Air trapped under a sausage stuffer's piston leaves through a small valve, and this is its moving part. Heights are from the piston's underside.

- The piston is 17 mm thick here. From below it has a 24 mm recess to height 5 mm, a 16 mm pocket to 13 mm, then a 6.2 mm hole to the top. Four 3 mm vents, on a 12.6 mm circle, lead up from the pocket.
- A spring, 9 mm outside and 7.8 mm inside, pushes the part down from the pocket's top. It is 10 mm long with the valve open.
- Meat must close the valve after about 2 mm of travel, and then presses with up to 0.35 MPa.
- An M4 × 8 screw with 1.7 mm of washers stops it from above. The screw must be removable for cleaning.
- Nothing may stand out below the piston.
- Salted meat, hand washing. 3,000 a year.

A round head on a stem does the job, turned from 304 bar.

The head is 22 mm across, so it laps the 16 mm pocket by 3 mm all round and shuts off the vents. At 0.35 MPa it is pressed up with 133 N, only 0.7 MPa on that ring. The 1 mm gap round it in the recess gives air 72 mm², more than the vents' 28 mm². It is 3 mm thick, which leaves 2 mm of travel in the 5 mm recess and puts its face flush with the piston's when open.

The 6 mm stem has 0.2 mm of clearance in its hole and fits inside the spring. It ends level with the piston's top, where the washer stops it. The M4 thread is 9 mm deep, and the screw uses 6.3 mm of it. A slot across the head, 2 mm wide and 1.5 mm deep, takes a coin that holds the pin while the screw is turned.

CAD program (CadQuery, mm):

```python
"""Valve pin."""

import cadquery as cq

EDGE = 0.5
PISTON_T = 17
VALVE_HEAD_D = 22
VALVE_HEAD_H = 3
VALVE_STEM_D = 6
VALVE_SLOT_W, VALVE_SLOT_DEPTH = 2, 1.5
VALVE_TAP = 9


def turned(*points):
    """Solid of revolution about z, from (diameter, z) corners."""
    return cq.Workplane("XZ").polyline([(d / 2, z) for d, z in points]).close().revolve(360, (0, 0), (0, 1))


def tapped_hole(d, pitch, depth):
    """A blind thread below z = 0, with the tap drill's run-on and point."""
    core, floor = round(d - pitch + 0.01, 1), depth + 3 * pitch
    return turned((0, 0), (d, 0), (d, -depth), (core, -depth), (core, -floor), (0, -floor - 0.3 * core))


pin = (
    turned((0, 0), (VALVE_HEAD_D - 2 * EDGE, 0), (VALVE_HEAD_D, EDGE), (VALVE_HEAD_D, VALVE_HEAD_H), (VALVE_STEM_D, VALVE_HEAD_H),
           (VALVE_STEM_D, PISTON_T), (0, PISTON_T))
    .cut(tapped_hole(4, 0.7, VALVE_TAP).translate((0, 0, PISTON_T)))
)
slot = cq.Workplane("XY").box(VALVE_HEAD_D, VALVE_SLOT_W, VALVE_SLOT_DEPTH, centered=(True, True, False))
pin = pin.cut(slot)  # a coin holds the pin while its screw is turned

result = pin
```
